- Fixed half of the end stop in a robot's elbow, which swings ±152°. 300 a year; greased, enclosed.
- Datum: elbow axis, and the top face of the fixed reducer flange. The block's middle points to -90°.
- Flange: M5 screws on Ø132 at -135°, -105°, -75° and -45°; 5 mm hardened dowels at radius 64.75, at -120° and -60°, whose distance scatters.
- Room: radius 57.5 to 71. The arm turns above, its underside at height 8, with a ring-shaped relief from radius 60 to 73 up to height 12, and above that a groove from radius 60.5 to 72.5 up to height 26.
- Two flat elastic buffers, 11 mm across, stand in the groove at heights 12 to 26. At each end of the swing a buffer's centre is at radius 66.5 and 14° from the block's middle. Its face lies 9.5 mm nearer and parallel to the buffer's own radius.
- Blow: 10 kN at that radius.

The block must reach up into a narrow groove and still spread its hold along the flange. So it is a curved foot with one tooth, in C45: the outline is laser cut from plate, then foot and shoulders are milled down.

- **Foot:** radius 59 to 70.5, 5 mm thick and about 104° long, to take all four screws. Their heads stay below the relief at 12 mm.
- **Tooth:** 9 mm deep radially, 25 mm high, with 1 mm of air under the groove's roof. A 24 mm wide shoulder backs it up to 11 mm, just inside the relief.
- **Flanks:** slanted 14°, so each buffer lands flat and not on an edge. This makes the tooth 13.6 mm wide at the buffers' radius.
- **Strength:** 10 kN acts about 7.5 mm above the shoulder: 75,000 / (9 × 13.6² / 6) = 270 MPa, and some 320 at the wider outer edge. The slanted flank also turns 10 kN × sin 14° = 2.4 kN outward, which adds 18,100 / (13.6 × 9² / 6) = 99 MPa there: 320 × cos 14° + 99 = about 410 in all. Normalised C45 plate this thick yields at about 305 MPa, and quenched and tempered at about 370, so as drawn the tooth is some 40 MPa over its yield. Before it is made, the plate must be changed to 42CrMo4, quenched and tempered, which gives 650.
- **Dowels:** one round hole places the block; the other is a slot, 1 mm longer than wide, that takes up the scatter.

CAD program (CadQuery, mm):

```python
"""Stop block."""

import math
import cadquery as cq

CLEAR = {3: 3.4, 4: 4.5, 5: 5.5, 6: 6.6, 8: 9}


def polar(radius, angle, about=(0, 0)):
    return about[0] + radius * math.cos(math.radians(angle)), about[1] + radius * math.sin(math.radians(angle))


def ring(circle, count, start=0, about=(0, 0)):
    return [polar(circle / 2, start + 360 * k / count, about) for k in range(count)]


BLOCK_RADII, BLOCK_SPAN, BLOCK_FOOT, BLOCK_SHOULDER, BLOCK_HEIGHT = (59, 70.5), 94, 5, (24, 11), 25  # the shoulder: width, height
TOOTH_FROM, TOOTH_FLANK = 61.5, 14  # each flank is slanted so that it meets its buffer flat
BLOCK_SCREWS = ring(132, 12, 15)[7:11]
BLOCK_DOWELS = [polar(sum(BLOCK_RADII) / 2, angle) for angle in (-120, -60)]
BLOCK_SLOT = 1  # the first dowel places the block and bears the blow; the second stands in a slot and only clocks it
TRACK_BUFFER = (11, 19, 2)
DOWEL_SLIP = 5.02


def stop_block_outline():
    inner, outer = BLOCK_RADII
    middle, cap = (inner + outer) / 2, (outer - inner) / 2
    start, end = -90 - BLOCK_SPAN / 2, -90 + BLOCK_SPAN / 2
    return (
        cq.Workplane("XY")
        .moveTo(*polar(inner, start))
        .threePointArc((0, -inner), polar(inner, end))
        .threePointArc(polar(cap, end + 90, polar(middle, end)), polar(outer, end))
        .threePointArc((0, -outer), polar(outer, start))
        .threePointArc(polar(cap, start - 90, polar(middle, start)), polar(inner, start))
        .close()
    )


def tooth_half_width(y):
    slant = math.radians(TOOTH_FLANK)
    return (-y * math.sin(slant) - TRACK_BUFFER[1] / 2) / math.cos(slant)


(width, shoulder), outer = BLOCK_SHOULDER, BLOCK_RADII[1]

foot = (
    stop_block_outline()
    .extrude(BLOCK_FOOT)
    .pushPoints(BLOCK_SCREWS)
    .circle(CLEAR[5] / 2)
    .cutBlind(BLOCK_FOOT)
    .pushPoints(BLOCK_DOWELS[:1])
    .circle(DOWEL_SLIP / 2)
    .cutBlind(BLOCK_FOOT)
    .pushPoints(BLOCK_DOWELS[1:])
    .slot2D(BLOCK_SLOT + DOWEL_SLIP, DOWEL_SLIP)
    .cutBlind(BLOCK_FOOT)
)

near, far = tooth_half_width(-TOOTH_FROM), tooth_half_width(-outer)
tooth = (
    cq.Workplane("XY", origin=(0, 0, shoulder))
    .polyline([(-near, -TOOTH_FROM), (-far, -outer), (far, -outer), (near, -TOOTH_FROM)])
    .close()
    .extrude(BLOCK_HEIGHT - shoulder)
)
tooth = (
    cq.Workplane("XY", origin=(0, -(TOOTH_FROM + outer) / 2, BLOCK_FOOT))
    .rect(width, outer - TOOTH_FROM)
    .extrude(shoulder - BLOCK_FOOT)
    .union(tooth)
    .intersect(cq.Workplane("XY").circle(outer).extrude(BLOCK_HEIGHT))
)

result = foot.union(tooth)
```
